This mount carries the rear doublet of a microscope objective in a 16 mm bore, and during setting it must shift sideways by at least 0.1 mm in any direction, pushed by three pins bearing 1.7 ±0.6 mm behind its front face. That face, the datum, rests on a spacer ring of 13.9 to 15.4 mm diameter, and a clamping ring of 12.9 to 14.9 mm presses 7.0 mm behind it. The doublet is 11.98 mm across (+0/−0.02) with a slightly convex front that must seat 0.8 mm behind the datum; its first lens is 2.1 mm thick at the edge, and its rear bulges to 4.8 mm behind the seat. Light fills up to 9.6 mm, rooms run from 5 to 40 C, and the yearly number is 20,000.

Sideways freedom sets the outside: 15.7 mm in the 16 mm bore gives 0.15 mm a side. Flat end faces keep the cell square while it slides between spacer and clamp.

Brass C360 is turned with outside, pocket and seat in one chucking, then faced to 7 mm and blackened. The doublet enters from the rear and rests on the edge of an 11 mm opening, well clear of the light. A 12 mm H7 pocket, 1.5 mm deep, centres the first lens only. Behind it a well 0.4 mm wide takes elastic adhesive, so clamping force runs through the brass and never through glass.

At mid-setting the pins bear round the pocket, where the wall is 1.85 mm thick, against 1.45 mm round the well. The last glass surface stays 1.4 mm inside the rear face, out of the clamp's way.

The part in OpenSCAD (millimetres):

```openscad
// Rear cell.

$fn = 96;

EDGE = 0.2;  // edge break; it clears the turning tools' nose radius
BORE_D = 16;
REAR_POCKET_D = 12;
POCKET_L = 1.5;
WELL_W = 0.4;  // well for a black, elastic adhesive round the rest of a doublet's edge
REAR_CELL_D = BORE_D - 0.3;  // h9: room to centre it on the front doublet
REAR_CELL_L = 7;
REAR_LIP_T = 0.8;
REAR_CLEAR_D = 11;
REAR_SEAT = REAR_CELL_L - REAR_LIP_T;

// A turned piece whose section runs through these [diameter, height] points.
module turned(points) {
    rotate_extrude()
        polygon([for (p = points) [p[0] / 2, p[1]]]);
}

// From a cell's rear face: the adhesive well, a lead-in, the pocket and its seat.
function lens_pocket(d, seat) =
    let (well_d = d + 2 * WELL_W, pocket_z = seat - POCKET_L)
    [
        [well_d + 2 * EDGE, 0],
        [well_d, EDGE],
        [well_d, pocket_z - WELL_W],
        [d, pocket_z],
        [d, seat]
    ];

turned(concat(
    lens_pocket(REAR_POCKET_D, REAR_SEAT),
    [
        // clear aperture through the lip
        [REAR_CLEAR_D, REAR_SEAT],
        [REAR_CLEAR_D, REAR_CELL_L - EDGE],
        [REAR_CLEAR_D + 2 * EDGE, REAR_CELL_L],
        // outside, back down to the rear face
        [REAR_CELL_D - 2 * EDGE, REAR_CELL_L],
        [REAR_CELL_D, REAR_CELL_L - EDGE],
        [REAR_CELL_D, EDGE],
        [REAR_CELL_D - 2 * EDGE, 0]
    ]
));
```
